- Closes the rear of a servo motor's encoder housing, and comes off for service. Datum: the joint face on the axis.
- Housing: round, 79 mm across at the joint, with a pad 27 wide that rises to 49 above the axis, a hood of 83 beside it, and ribs out to 42 at both sides and below. Its mouth is 65 mm and widens to 65.6 at the joint.
- Screws: M2.5 with pan heads 5 mm across and 2.1 high, at (±37.5, 0), (0, -37.5) and (0, 43). Heads must not stand out.
- Seal: a flat gasket, 65 inside, 70.6 outside and 1.5 thick, to be squeezed to 1.1.
- Encoder wires bend round up to 0.2 mm beyond the joint.
- IP67: a metre of water presses with about 33 N on the mouth.
- At most 5 mm may be added to the motor's length. 20,000 a year.

The gasket must be squeezed by the same amount on every motor, however hard the screws are turned. So the lid has a rebate 1.1 mm deep and 74 mm across for it, and the rim outside the rebate meets the housing metal to metal. The screws lie outside the gasket, so their holes need no seal.

I die-cast it in A380 to finished size. The die parts at the joint face, and drafted walls and coned holes let it release; no face is machined.

The lid is 5 mm thick and hollowed to a 2.5 mm wall, which gives the wires 2.3 mm of air. A lip 2.8 mm high guides the lid into the mouth, with about 0.4 mm of play all round; the screws, with 0.2 mm, place it more closely. The screw heads sit in pockets 2.3 mm deep, 0.2 mm below the surface. The upper screw stands further out than the others, so its pocket is a notch that opens to the top.

The part in build123d (millimetres):

```python
"""Encoder lid."""

from build123d import *

X_LID = -154.5  # joint of encoder housing and lid
X_END = -159.5
SIZE = 100  # across the flange and the frame
HALF = SIZE / 2
GASKET_SET = 1.1
CLEAR = {2.5: 2.9, 3: 3.4, 4: 4.5}  # clearance holes by thread
HOUSING_D = 79
HOOD_D, HOOD_W = 83, 56  # the higher arc beside the pad
PAD_W, PAD_TOP = 27, 49
SIDE_RIB_W, SIDE_RIB_OUT = 8, 42
HOUSING_MOUTH_D = 65
LID_SCREWS = [(-37.5, 0), (37.5, 0), (0, -37.5), (0, 43)]
LID_T, LID_WALL, LID_LIP_HIGH = X_LID - X_END, 2.5, 2.8
LID_POCKET_D, LID_POCKET_DEEP = 5.6, 2.3
LID_REBATE_D = 74
BASE = (Align.CENTER, Align.CENTER, Align.MIN)
HUNG = (Align.CENTER, Align.CENTER, Align.MAX)


def section(points):
    """A half section for revolving about z, from (radius, z) or (radius, z, corner radius)."""
    with BuildSketch(Plane.XZ) as half:
        Polygon(*[p[:2] for p in points], align=None)
        for r, z, corner in (p for p in points if len(p) == 3):
            fillet(half.vertices().sort_by_distance((r, z, 0))[0], corner)
    return half.sketch


def drafted(outline, z0, z1, angle):
    """An outline at z0, drawn in by the draft angle on its way to z1."""
    face = Pos(0, 0, z0) * outline.face()
    face = face if face.normal_at().Z * (z1 - z0) > 0 else -face
    return Solid.extrude_taper(face, (0, 0, z1 - z0), angle)


def housing_outline(grow=0, pad_top=PAD_TOP):
    """The encoder housing's outline at the lid, or grown all round by its draft."""
    with BuildSketch() as outline:
        Circle(HOOD_D / 2 + grow)
        Rectangle(HOOD_W + 2 * grow, HALF, align=(Align.CENTER, Align.MIN), mode=Mode.INTERSECT)
        Circle(HOUSING_D / 2 + grow)
        Rectangle(PAD_W + 2 * grow, pad_top + grow, align=(Align.CENTER, Align.MIN))
        with PolarLocations(0, 3, 180, 270):
            Rectangle(SIDE_RIB_OUT + grow, SIDE_RIB_W + 2 * grow, align=(Align.MIN, Align.CENTER))
        fillet(outline.vertices(), 0.45 + grow)
    return outline.sketch


lip, floor = HOUSING_MOUTH_D / 2 - 0.1, LID_POCKET_DEEP - LID_T
with BuildSketch() as notch:  # the upper screw lies in a notch that opens to the top
    with Locations((0, LID_SCREWS[-1][1] + 5)):
        SlotCenterToCenter(10, 9, rotation=90)
with BuildPart() as lid:
    add(drafted(housing_outline(), 0, -LID_T, 2.5))
    Cone(LID_REBATE_D / 2, LID_REBATE_D / 2 + 0.1, GASKET_SET, align=HUNG, mode=Mode.SUBTRACT)  # the rim outside it stops the gasket's squeeze
    revolve(section([(0, -GASKET_SET), (lip, -GASKET_SET), (lip - 0.2, LID_LIP_HIGH, 0.6), (0, LID_LIP_HIGH)]), Axis.Z)
    revolve(section([(0, LID_LIP_HIGH), (lip - 2, LID_LIP_HIGH), (lip - 2.5, LID_WALL - LID_T, 1), (0, LID_WALL - LID_T)]), Axis.Z, mode=Mode.SUBTRACT)
    add(drafted(notch.sketch, -LID_T, floor, 6), mode=Mode.SUBTRACT)
    with Locations(*[(x, y, floor) for x, y in LID_SCREWS]):
        Cone(LID_POCKET_D / 2 + 0.25, LID_POCKET_D / 2, LID_POCKET_DEEP, align=HUNG, mode=Mode.SUBTRACT)
        Cone(CLEAR[2.5] / 2 + 0.2, CLEAR[2.5] / 2, -floor, align=BASE, mode=Mode.SUBTRACT)

result = lid.part
```
